We need the member that holds up the top edge of a wind rover's sail. It stands on the hanging frame inside a rolling cage. Datum: middle of the hub axis, x along it, z up.

Its ends are bonded into vertical sockets at x ±581.5. These run from 10 to 45 mm above the axis and will be bored with 0.3 mm play. The sail's own rim passes (0, 375) level, (±432.5, 269) falling 35° outward, and (±568.5, 48) vertical. Its hem is 4.7 mm thick there. Ten cable ties join the two; leave some 8 mm between them.

A 10 m/s wind puts about 20 N on this member, square to the sail, at a mean height of 270 mm above the socket mouths. Stay below 0.6 of yield. The cage turns outside it, at radius 476 at mid-length and about 254 near x 584. Desert sun and sand. Ten a year.

The bow follows the sail's rim 13 mm outside it, centre to centre. With a 5 mm rod and the 4.7 mm hem that leaves 8 mm between faces, enough for the ties to pull the cloth tight.

The socket mouth is the weakest place. Each end carries 20 × 270 / 2 = 2,700 N mm. In 5 mm rod, with a section modulus of 12.3 mm³, that gives 220 MPa in bending. 7075-T6 yields near 500, so it stays under 0.6. A 4 mm rod would reach 430 MPa and fail the limit.

The whole line lies in one plane and is built from tangent arcs, so it can be rolled from straight rod without a die. The crown is at 388 mm, which leaves 85 mm between the rod's face and the turning cage. The last 38 mm at each end are straight, 35 of them in the socket.

The model, in CadQuery:

```python
"""Upper bow."""

import math
import cadquery as cq

YOKE_X = 576
YOKE_D = 90
BOW_D = 5
BOW_SOCKET = 35
BOW_INSET = 5.5
CROWN, SHOULDER, FLANK = (0, 388, 0), (440, 280, 35), (YOKE_X + BOW_INSET, 48, 90)


def station(x, z, slope):
    """A point in the XZ plane, and the heading there."""
    a = math.radians(slope)
    return cq.Vector(x, z), cq.Vector(math.cos(a), -math.sin(a))


def faired(nodes):
    """Two tangent arcs lead from one node to the next."""
    out = [nodes[0][0].toTuple()[:2]]
    for (p, t), (q, u) in zip(nodes, nodes[1:]):
        chord, spread = q - p, 2 * (1 - t.dot(u))
        lead = chord.dot(t + u)
        leg = (math.sqrt(lead ** 2 + spread * chord.dot(chord)) - lead) / spread
        a, b = p + t * leg, q - u * leg
        out += [((a + b) * 0.5).toTuple()[:2], q.toTuple()[:2]]
    return out


UPPER_RIM = faired([station(*s) for s in (CROWN, SHOULDER, FLANK)])

end_x, end_z = FLANK[0], YOKE_D / 2 - BOW_SOCKET
rim = [(-x, z) for x, z in reversed(UPPER_RIM[1:])] + UPPER_RIM

centre_line = cq.Workplane("XZ").moveTo(-end_x, end_z).lineTo(*rim[0])
for point in rim[1:]:
    centre_line = centre_line.tangentArcPoint(point, relative=False)
centre_line = centre_line.lineTo(end_x, end_z)

result = (
    cq.Workplane("XY", origin=(-end_x, 0, end_z))
    .circle(BOW_D / 2)
    .sweep(centre_line)
)
```
